We need the piece that joins a mock gun's barrels to the front of a small turret's body. It should look like a plain round breech.

Take the body's flat front face and the gun's axis as datum. The face is an octagon, 32 mm across its flats, and a seam crosses it 5.8 mm below the axis. The piece under the seam is separate and may sit 0.2 mm back. On the axis the face carries a round boss, 4.4 mm across and 2 mm high. It has two 1.6 mm pilots, 5 mm to the left and right of the axis, for 2 mm tapping screws 8 mm long with 3.8 mm heads. They need 5 mm of grip in the body.

The barrel cluster has a spigot 17.6 mm in diameter and 6 mm long, with one flat 7.6 mm from its axis, facing 135 degrees anticlockwise from vertical, seen from the muzzles. It is glued in, and the barrels project 62 mm beyond your mouth, which may lie up to 32 mm from the face.

Someone will knock the muzzles: 20 N downwards. The quantity is 20 a year.

The knock tries to peel the root off the body. With the mouth 27 mm out, the moment at the face is 20 × 89 = 1,780 N mm. A 21 mm diameter reaches past the seam, but the piece below it may sit back, so I count on the face only down to the seam, 5.8 mm below the screws. Each then carries 1,780 / 5.8 / 2 = 153 N. Over 5 mm of a 2 mm thread that is 153 / (π × 2 × 5) = 4.9 MPa of shear in the body's plastic, which is little.

The floor is 3 mm thick, which leaves the 8 mm screws 5 mm of grip. They are driven from the mouth, and the 14.6 mm bore just clears their heads. A 4.8 mm hole centres the root on the boss.

The socket is 18.2 mm across and 6 mm deep, with 0.3 mm a side for glue and a flat that clocks the barrels. The step down to the bore gives the spigot a shoulder to stop on.

I print it in PLA, upright on its floor. The layers then lie across the bending, but the thinnest ring, at the socket, sees only about 3.4 MPa.

CAD program (OpenSCAD, mm):

```openscad
// Gun root. Its origin is on the body's face, on the gun's axis; z runs towards the muzzles and x points up.

$fn = 96;
eps = 0.01;

PLAY = 0.2;  // a side, where printed pieces are pushed together
LEAD_IN = 0.5;
CLEAR = 2.4;
GRIP = 3;  // plastic under the head of a long screw
ROOT_D = 21;
ROOT_L = 27;
ROOT_BORE = 14.6;
ROOT_RING = 8;
ROOT_GROOVE = 0.4;
ROOT_PILOT = 4.4;
ROOT_SCREWS = [[0, -5], [0, 5]];
BREECH_D = 17.6;
BREECH_L = 6;
BREECH_FLAT = 7.6;
BREECH_GLUE = 0.3;

// The barrels' spigot, with a flat between two barrels that clocks them.
module breech_outline(play = 0) {
    difference() {
        circle(BREECH_D / 2 + play);
        rotate(135)
            translate([BREECH_FLAT + play, -ROOT_D / 2])
                square(ROOT_D);
    }
}

module root() {
    r = ROOT_D / 2;
    groove = ROOT_GROOVE;

    difference() {
        rotate_extrude()
            polygon([
                [0, 0], [r, 0],
                [r, ROOT_RING - groove], [r - groove, ROOT_RING], [r, ROOT_RING + groove],
                [r, ROOT_L - LEAD_IN], [r - LEAD_IN, ROOT_L],
                [ROOT_BORE / 2, ROOT_L], [ROOT_BORE / 2, GRIP], [0, GRIP]
            ]);

        // the socket for the barrels
        translate([0, 0, ROOT_L - BREECH_L])
            linear_extrude(BREECH_L + eps)
                breech_outline(BREECH_GLUE);

        translate([0, 0, -eps])
            cylinder(h = GRIP + 2 * eps, r = ROOT_PILOT / 2 + PLAY);

        for (p = ROOT_SCREWS)
            translate([p[0], p[1], -eps])
                cylinder(h = GRIP + 2 * eps, d = CLEAR);
    }
}

root();
```
